Design the piece that keeps order in the rear half of a pipe crawler's hull, among circuit boards, motors, chains and loose leads. Datum: the plane of the floor's bosses, under the middle of the boards; x forward, mm.

- Boards 72 × 60, holes at x ±31, y ±25, over M3 threads in the bosses. The lower board's underside must lie at z 6.
- A heat block, 22 × 40 with ears to 46 × 10, stands in the middle and reaches the lower board.
- Two motors, 32 in diameter, run forward from x 43 at y ±17, z 25. Their tails need a cradle.
- Chains run at y ±40.3 and are 6.6 wide; the lower run's underside is at z 7.1. It must not sag, and from x −19 to 36 no lead may reach a chain.
- Power leads pass low down at y 0, under the motors.
- The lid begins at z 45.
- 300 a year, in dry air.

One piece can do all of this, but its fences, cradles and posts would need a costly mould. At 300 a year I have it sintered from PA12 powder, which needs no tool.

A 3 mm tray carries four posts, whose tops at 6 mm set the lower board's height. The boards' fixing studs pass through them into the floor. The opening in the tray clears the heat block by at least 0.5 mm a side.

Fences 2 mm thick and 44 mm high stand between leads and chains, 0.8 mm from the chains and 1 mm under the lid. At x 54 a 6 mm saddle cradles both motors with 0.3 mm of play. A window between them, 14 mm wide and 6 mm high, lets the power leads through; it is closed above, so they are threaded through it, not laid in.

Beside the saddle, two ramped blocks 7 mm wide rise to 0.3 mm under the chains' lower runs. A slack chain slides on them instead of sagging.

The part in CadQuery (millimetres):

```python
"""Board carrier. Carries the boards, cradles the motors' tails, guides the chains' lower runs and fences the leads off from them. Its origin lies under the middle of the boards."""

from math import pi, sin, tan, radians
import cadquery as cq

SIDES = (-1, 1)  # right, left
AXLE_Z = 63
HULL_BOTTOM = 29
FLOOR = 3
FLOOR_BOSS_D, FLOOR_BOSS_Z = 10, 38
MOTOR_D = 32
MOTOR_Y = 17
MITRE_BACK = 22
CHAIN_PITCH = 6
SPROCKET_TEETH = 16
SPROCKET_T = 2.6
SPROCKET_R = CHAIN_PITCH / 2 / sin(pi / SPROCKET_TEETH)
SPROCKET_Y = MOTOR_Y + MITRE_BACK
CHAIN_Y = SPROCKET_Y + SPROCKET_T / 2
BOARD_X = -79
BOARD_L = 72
BOARD_HOLES = (62, 50)
TRAY_T = 3
TRAY_POST = 3
SADDLE_X = -25
FENCE_X, FENCE_Y, FENCE_T, FENCE_TOP = -98, 35.2, 2, 82
THERMAL_GAP = 1
FILLER_GAP = 1.2  # under the drive board; liquid filler cures in it, and puts no load on the board
DRIVE_BOARD_Z = FLOOR_BOSS_Z + TRAY_T + TRAY_POST
HEAT_BLOCK_Z = HULL_BOTTOM + FLOOR + THERMAL_GAP
HEAT_BLOCK = (22, 40, DRIVE_BOARD_Z - FILLER_GAP - HEAT_BLOCK_Z)
HEAT_BLOCK_HOLES = 36
CLEAR = {1.6: 1.8, 2: 2.4, 2.5: 2.9, 3: 3.4, 4: 4.5}
ON = (True, True, False)

saddle, rise = SADDLE_X - BOARD_X, AXLE_Z - FLOOR_BOSS_Z

tray = (
    cq.Workplane("XY")
    .box(saddle + BOARD_L / 2, 2 * FENCE_Y + FENCE_T, TRAY_T, centered=ON)
    .edges("|Z")
    .fillet(4)
    .translate(((saddle - BOARD_L / 2) / 2, 0, 0))
)
heat_block = cq.Workplane("XY").box(HEAT_BLOCK[0] + 1, HEAT_BLOCK[1] + 1, TRAY_T, centered=ON)
heat_block_bosses = (
    cq.Workplane("XY")
    .box(HEAT_BLOCK_HOLES + FLOOR_BOSS_D + 1, 2 * FLOOR_BOSS_D, TRAY_T, centered=ON)
    .edges("|Z")
    .fillet(3)
)
tray = tray.cut(heat_block).cut(heat_block_bosses)

fences = (
    cq.Workplane("XY")
    .pushPoints([((FENCE_X + SADDLE_X) / 2 - BOARD_X, s * FENCE_Y) for s in SIDES])
    .rect(SADDLE_X - FENCE_X, FENCE_T)
    .extrude(FENCE_TOP - FLOOR_BOSS_Z)
)
posts = cq.Workplane("XY").rarray(*BOARD_HOLES, 2, 2).circle(3.5).extrude(TRAY_T + TRAY_POST)
post_holes = (
    cq.Workplane("XY")
    .rarray(*BOARD_HOLES, 2, 2)
    .circle(CLEAR[3] / 2 + 0.1)
    .extrude(TRAY_T + TRAY_POST)
)
tray = tray.union(fences).union(posts).cut(post_holes)

cradle = cq.Workplane("XY", origin=(saddle, 0, 0)).box(
    6, 2 * MOTOR_Y + MOTOR_D - 6, rise - 9, centered=ON
)
crossbar = cq.Workplane("XY", origin=(saddle, 0, 0)).box(12, 2 * CHAIN_Y + 7, TRAY_T, centered=ON)
motors = (
    cq.Workplane("YZ", origin=(saddle - 3, 0, 0))
    .pushPoints([(s * MOTOR_Y, rise) for s in SIDES])
    .circle(MOTOR_D / 2 + 0.3)
    .extrude(6)
)
# a window for the power leads
window = cq.Workplane("XY", origin=(saddle, 0, TRAY_T)).box(6, 14, 6, centered=ON)
result = tray.union(cradle).union(crossbar).cut(motors).cut(window)

guide_h = rise - SPROCKET_R - 2.8
guide_top = 24 / 2 - guide_h / tan(radians(60))
for s in SIDES:
    guide = (
        cq.Workplane("XZ", origin=(saddle, s * CHAIN_Y, 0))
        .polyline([(-12, 0), (12, 0), (guide_top, guide_h), (-guide_top, guide_h)])
        .close()
        .extrude(3.5, both=True)
    )
    result = result.union(guide)
```
